A geared stepper drives the feed of a drilling machine, and its output shaft needs a gear. All distances are from the gearhead's front face.

The shaft is 9.98 mm across and ends at 28 mm. It carries a key 3 mm wide and 14 mm long, from 12 to 26 mm, which stands 1.2 mm out. The machine's wall fills the space up to 7 mm, and a cover begins at 32 mm. The mating wheel has module 1, 32 teeth, no profile shift and a 20° pressure angle. It lies between 19.5 and 27.5 mm, with its axis 26 mm from the shaft's.

The motor stalls at 7.9 N m at the end of every stroke, in either direction. The gear must not wander along the shaft. It runs in grease under the cover. Yearly need: 1,500.

Module 1 at 26 mm leaves 52 − 32 = 20 teeth. At stall the tooth force is 7.9 / 0.010 = 790 N. Over the wheel's 8 mm face that is about 310 MPa at the root, and it comes with every stroke, so the gear is case-hardened 16MnCr5.

The teeth are 9 mm wide and overlap the wheel by 0.5 mm at each end, which forgives small errors in position. Behind them a 17 mm hub reaches back to 10 mm, 3 mm clear of the wall. It lengthens the seat to 18 mm, covers the whole key, and gives room for an M3 set screw opposite the keyway. The key carries the torque; the screw only stops the gear from wandering.

The keyway is 1.4 mm deep, which leaves 2.17 mm of steel between its corners and the tooth roots. The blank is turned, hobbed, broached and tapped; after hardening, the 10 mm bore is ground.

CAD program (FreeCAD, mm):

```python
"""Motor gear. z runs along the shaft; the gearhead's front face lies at z = 46."""

from math import acos, cos, degrees, pi, radians, sin, tan
import FreeCAD as App
import Part
from FreeCAD import Vector

EDGE = 0.4  # chamfer on turned pieces
BACKLASH = 0.08
PLAY = 0.04


def polar(radius, angle, z):
    return Vector(radius * cos(radians(angle)), radius * sin(radians(angle)), z)


def spline(points):
    curve = Part.BSplineCurve()
    curve.interpolate(points)
    return curve.toShape()


MOTOR_GEAR = (1, 20, 0)
KEY = (3, 10, 1.4)  # width, shaft diameter, depth in the hub (DIN 6885)


def tooth_gap(gear, start, end):
    """The space between two 20 degree involute teeth; the first tooth stands on +x."""
    module, teeth, shift = gear
    pitch, pressure = module * teeth / 2, radians(20)
    base, root, tip = pitch * cos(pressure), pitch - module * (1.25 - shift), pitch + module * (1.05 + shift)
    half = (pi / 2 + 2 * shift * tan(pressure) - BACKLASH / module) / teeth + tan(pressure) - pressure
    radii = [base + (tip - base) * k**1.5 for k in (0, 0.25, 0.5, 0.75, 1)]
    flank = [(r, degrees(half - tan(acos(base / r)) + acos(base / r))) for r in radii]
    near = [polar(r, a, start) for r, a in flank]
    far = [polar(r, 360 / teeth - a, start) for r, a in flank]
    outline = Part.Wire([
        spline(near),
        Part.makePolygon([near[-1], polar(tip + 1, 180 / teeth, start), far[-1]]),
        spline(far[::-1]),
        Part.makePolygon([
            far[0],
            polar(root, 360 / teeth - flank[0][1], start),
            polar(root, flank[0][1], start),
            near[0],
        ]),
    ])
    return Part.Face(outline).extrude(Vector(0, 0, end - start))


# Turned blank with its bore, as an outline (radius, z)
outline = [
    (5, 56), (8.5 - EDGE, 56), (8.5, 56 + EDGE), (8.5, 65),
    (11 - EDGE, 65), (11, 65 + EDGE), (11, 74 - EDGE), (11 - EDGE, 74), (5, 74),
]
profile = Part.makePolygon([Vector(r, 0, z) for r, z in outline + outline[:1]])
gear = Part.Face(profile).revolve(Vector(0, 0, 0), Vector(0, 0, 1), 360)

# Teeth
gap = tooth_gap(MOTOR_GEAR, 65, 74)
teeth = MOTOR_GEAR[1]
for k in range(teeth):
    gear = gear.cut(gap.rotated(Vector(0, 0, 0), Vector(0, 0, 1), 360 * k / teeth))

# Keyway
width, shaft, deep = KEY
keyway = Part.makeBox(shaft / 2 + deep, width + PLAY, 20, Vector(0, -(width + PLAY) / 2, 55))
gear = gear.cut(keyway)

# M3 set screw, through the hub wall opposite the key
screw_hole = Part.makeCylinder(3 / 2, 6, Vector(-9.5, 0, 60.5), Vector(1, 0, 0))
gear = gear.cut(screw_hole)

result = gear.removeSplitter()
Part.show(result)
```
